A removable hood covers the valves behind a harvester head; this is its right wall. Axes: x right from the middle, y rear, z up.

- The hood's folded back has this inner profile (y, z): (360, 222), (528, 230), (716, 602), (706, 755), (634, 990), (490, 1,226), (360, 1,236). The wall joins it along its edge.
- Tabs with M10 threads at y = 382, z = 380 and 1,060 touch the wall's inner face at x = 294.
- A peg with a 16 mm head at y = 382, z = 1,125 must hold the hood while its screws are out.
- An oil filler at y = 446, z = 460 is reached through the wall by hand. Its end lies at x = 190.
- The head tilts about y = 280, z = 720 under an arch, whose underside slopes from x = 345 at z = 1,230 to x = 190 at z = 1,330. Gussets in its two corners reach in to x = 330 at z = 1,120, x = 315 at z = 1,225, x = 295 at z = 1,256 and x = 282 at z = 1,265. Between the middle two of these points their edge is a hollow arc of 45 mm radius.
- One person lifts the hood by a handle on each side.
- 300 a year.

The arch shapes this wall. As the head tilts, the hood's upper rear corner, 550 mm from the axis, rises to z = 1,270, where the arch is open only to x = 283. A flat wall with its outside at x = 296 would strike it. So the wall turns inward by 35° behind a crease, and that corner lies at about x = 235. The top of the crease, at x = 296, rises to z = 1,249 and passes the gussets with about 5 mm to spare. The crease leans 8° and leaves a wide flat below for the tabs and the filler. The fold also stiffens the sheet, and the handle sits on the slanted part.

Weight asks for thin sheet: 2 mm mild steel, laser-cut and folded with a 4 mm radius.

A hooked slot, 17 mm wide, opens from the front edge. The hood is pushed on and drops 20 mm, and the slot's end rests on the peg. Two 11 mm holes take the screws. An opening 100 mm wide and 140 mm high, with 30 mm corners, leads to the filler. The filler ends 104 mm behind the wall, and a large hand is about 100 mm wide at the knuckles and 120 mm with the thumb: it goes in on edge, where a round 80 mm hole would be 20 mm too small for the knuckles alone. The opening leans with the crease and stays 12 mm clear of the bend. At z = 420 to 440 a plate of the frame stands 26 mm outside the wall and reaches back to y = 440, so the hand comes in from behind it, where 60 mm of the opening's width is free.

The model, in OpenSCAD:

```openscad
// Right hood side.
//
// Drawn in its own axes: the origin lies at x = 0, y = 402, z = 1230 of the head, and y and z are turned
// 8 degrees about x, so that z runs up along the crease.

$fn = 96;
eps = 0.01;

BACK_Y = 350;
BACK_T = 8;
REAR_Y = BACK_Y + BACK_T;
FIT = 0.2;  // play in a joint that is welded
BLANK = 2000;  // a plate before it is trimmed to its neighbours
TAB_REACH = 24;
TANK_Y = 470;
TANK_Z = [256, 484];
TANK_VENT = [TANK_Y - 24, TANK_Z[1] - 24];  // the oil filler lies in the tank's highest corner
FILLER_ROOM = [100, 140, 30];  // lets a hand in on edge: width, height, corner radius
HOOD = [[360, 222], [528, 230], [716, 602], [706, 755], [634, 990], [490, 1226], [360, 1236]];  // inside, from the lower end
HOOD_T = 2;
HOOD_BEND = 4;
HOOD_X = 296;
HOOD_CREASE = [402, 1230];  // behind a leaning crease the sides turn inward
HOOD_CREASE_LEAN = 8;
HOOD_CHAMFER = 35;
HOOD_SCREW_Z = [380, 1060];
HOOD_PEG_Z = 1125;  // the hood hangs on two pegs while its screws are out
HOOK_W = 17;
HOOK_DROP = 20;
M10_CLEAR = 11;
M10_HEAD = 16;

peg = REAR_Y + TAB_REACH;
setback = HOOD_BEND * tan(HOOD_CHAMFER / 2);  // from the crease to where the bend begins
chamfer_y = setback * cos(HOOD_CHAMFER);  // where the inner face of the chamfer begins

function bearing_of(a, b) = atan2(b[1] - a[1], b[0] - a[0]);
function polar(radius, angle, about = [0, 0]) = about + radius * [cos(angle), sin(angle)];

// A point (y, z) of the head, as seen in the axes of the side.
function laid_on(p) = let (d = p - HOOD_CREASE, c = cos(HOOD_CREASE_LEAN), s = sin(HOOD_CREASE_LEAN))
    [d[0] * c + d[1] * s, d[1] * c - d[0] * s];

module from_head() {
    translate(laid_on([0, 0])) rotate(-HOOD_CREASE_LEAN) children();
}

// The limits for what stands under the hood: its panels, and the chords of its bends.
module inside_of_hood() {
    last = len(HOOD) - 1;
    from_head() polygon([
        HOOD[0],
        for (i = [1 : last - 1])
            let (before = bearing_of(HOOD[i - 1], HOOD[i]),
                 after = bearing_of(HOOD[i], HOOD[i + 1]),
                 d = 3 * HOOD_BEND * tan((after - before) / 2))
            each [polar(-d, before, HOOD[i]), polar(d, after, HOOD[i])],
        HOOD[last]
    ]);
}

// The slot for a peg, drawn on past the front edge.
module hook() {
    front = HOOD[0][0];
    half = HOOK_W / 2;
    mouth = HOOD_PEG_Z - HOOK_DROP;
    seat = HOOD_PEG_Z + M10_HEAD / 2;
    offset(r = -3) offset(delta = 3)
        offset(r = 8) offset(delta = -8)
            polygon([
                [2 * front - peg - half, mouth - half - 12],
                [peg + half, mouth - half],
                [peg + half, seat],
                [peg - half, seat],
                [peg - half, mouth + half],
                [2 * front - peg + half, mouth + half + 6]
            ]);
}

module side_panel() {
    difference() {
        intersection() {
            inside_of_hood();
            translate([-BLANK - setback, -BLANK]) square([BLANK, 2 * BLANK]);
        }
        from_head() {
            hook();
            for (z = HOOD_SCREW_Z) translate([peg, z]) circle(d = M10_CLEAR);
        }
        translate(laid_on(TANK_VENT))
            offset(r = FILLER_ROOM[2])
                square([FILLER_ROOM[0] - 2 * FILLER_ROOM[2], FILLER_ROOM[1] - 2 * FILLER_ROOM[2]], center = true);
    }
}

// Cut back until both faces of the plate are within the hood.
module chamfer_panel() {
    intersection() {
        translate([0, -BLANK]) square([BLANK, 2 * BLANK]);
        intersection_for (depth = [0, HOOD_T])
            scale([1 / cos(HOOD_CHAMFER), 1])
                translate([-chamfer_y - depth * sin(HOOD_CHAMFER), 0])
                    inside_of_hood();
    }
}

// The bend has metal on both its sides; as these differ in width, it is relieved a little.
module bend() {
    steps = 12;
    inner = HOOD_BEND;
    outer = HOOD_BEND + HOOD_T;
    y = chamfer_y + HOOD_T * sin(HOOD_CHAMFER);
    low = lookup(y, [laid_on(HOOD[1]), laid_on(HOOD[2])]) + FIT;
    high = lookup(y, [laid_on(HOOD[6]), laid_on(HOOD[5])]) - FIT;
    translate([0, 0, low]) linear_extrude(high - low)
        polygon([
            [inner, -eps],
            [outer, -eps],
            for (i = [0 : steps]) polar(outer, HOOD_CHAMFER * i / steps),
            polar(eps, HOOD_CHAMFER + 90, polar(outer, HOOD_CHAMFER)),
            polar(eps, HOOD_CHAMFER + 90, polar(inner, HOOD_CHAMFER)),
            for (i = [steps : -1 : 0]) polar(inner, HOOD_CHAMFER * i / steps)
        ]);
}

module upright() {
    rotate([90, 0, 90]) linear_extrude(HOOD_T) children();
}

union() {
    translate([HOOD_X - HOOD_T, 0, 0]) upright() side_panel();
    translate([HOOD_X - HOOD_T - HOOD_BEND, -setback, 0]) {
        bend();
        rotate(HOOD_CHAMFER) translate([HOOD_BEND, 0, 0]) upright() chamfer_panel();
    }
}
```
